- Turns the ropes that drive a rock drill along its feed.
- Three steel ropes, 6.5 mm across, lie side by side at 8.5 mm centres and wrap half round it.
- Each rope pulls with up to 10.9 kN, so the bearing takes 65 kN.
- The rope maker asks for a pitch circle of at least 18 rope diameters.
- It runs on a plain bush, 38 mm outside and 24 long, on a fixed 30 mm pin.
- It turns between two flat plates 30 mm apart.
- It lies in a channel whose walls stand 64 mm from its axis on both sides.
- Grit, water, little care; the ropes are changed as they wear.
- 120 a year.

Eighteen rope diameters are 117 mm, and the channel is 128 wide inside. A pitch circle of 118 and a rim of 125 satisfy both. The rim then passes the walls with 1.5 mm to spare, far less than a rope's thickness, so a slack rope can't climb out where it runs on and off. Halfway round, no wall is near: there 2 × 6.75 = 13.5 mm of slack lifts a rope out of its groove. So a guard is needed: a strip bolted to the plates, 2 mm off the rim, round the middle 90 degrees of the wrap.

The three grooves have a radius of 3.5, slightly more than the rope's 3.25, so the rope is cradled but not pinched. They are deep enough for the ropes to lie just below the rim. Between them 1.5 mm of steel remains.

The sheave is 29.5 thick, which leaves 0.5 of play between the plates. The bush is pressed into a plain 38 bore.

Each rope presses on its groove with 10,900 / (55.75 × 6.5) = 30 MPa, with grit in between. Tempered 42CrMo4 wears more slowly than plain steel. All surfaces are round, so it is turned from bar.

The part in build123d (millimetres):

```python
"""Rope sheave."""

from build123d import *

END_PLAY = 0.5
SMALL_PIN = 30
FEED_RIB_T, ROPE_D, ROPE_GROOVE_R, ROPE_LEVELS = 30, 6.5, 3.5, (-8.5, 0, 8.5)
SHEAVE_D = 125
SHEAVE_T = FEED_RIB_T - END_PLAY
SHEAVE_BUSH = (SMALL_PIN + 0.04, 38, 24)
ROPE_Y = SHEAVE_D / 2 - ROPE_GROOVE_R


def outline(corners):
    """A sketch through corners (u, v) or (u, v, radius); a plain number is a circle's diameter."""
    with BuildSketch(mode=Mode.PRIVATE) as sketch:
        if isinstance(corners, (int, float)):
            Circle(corners / 2)
        else:
            points = [c[:2] for c in corners]
            turn = sum(a[0] * b[1] - a[1] * b[0] for a, b in zip(points, points[1:] + points[:1]))
            Polygon(*(points if turn > 0 else points[::-1]), align=None)
            for u, v, radius in (c for c in corners if len(c) == 3 and c[2]):
                fillet(sketch.vertices().sort_by_distance((u, v, 0))[0], radius)
    return sketch.sketch


def spun(profile, place=Location(), mode=Mode.ADD):
    """Revolves corners (radius, height) about the z axis of a place."""
    revolve(place * (Plane.XZ * outline(profile)), Axis.Z.located(place), mode=mode)


def sleeve(bore, outside, length, lead=1):
    """A bush or hub with a lead-in at all four edges."""
    r0, r1 = bore / 2, outside / 2
    spun([(r0 + lead, 0), (r1 - lead, 0), (r1, lead), (r1, length - lead), (r1 - lead, length), (r0 + lead, length), (r0, length - lead), (r0, lead)])


def sheave_blank():
    with BuildPart() as blank:
        sleeve(SHEAVE_BUSH[1], SHEAVE_D, SHEAVE_T)
    return blank.part


with BuildPart() as piece:
    add(sheave_blank())
    with BuildSketch(Plane.XZ):
        for z in ROPE_LEVELS:
            SlotCenterPoint((SHEAVE_D / 2 + ROPE_D, SHEAVE_T / 2 + z), (ROPE_Y - ROPE_D / 2 + ROPE_GROOVE_R, SHEAVE_T / 2 + z), 2 * ROPE_GROOVE_R)
    revolve(axis=Axis.Z, mode=Mode.SUBTRACT)

result = piece.part
```
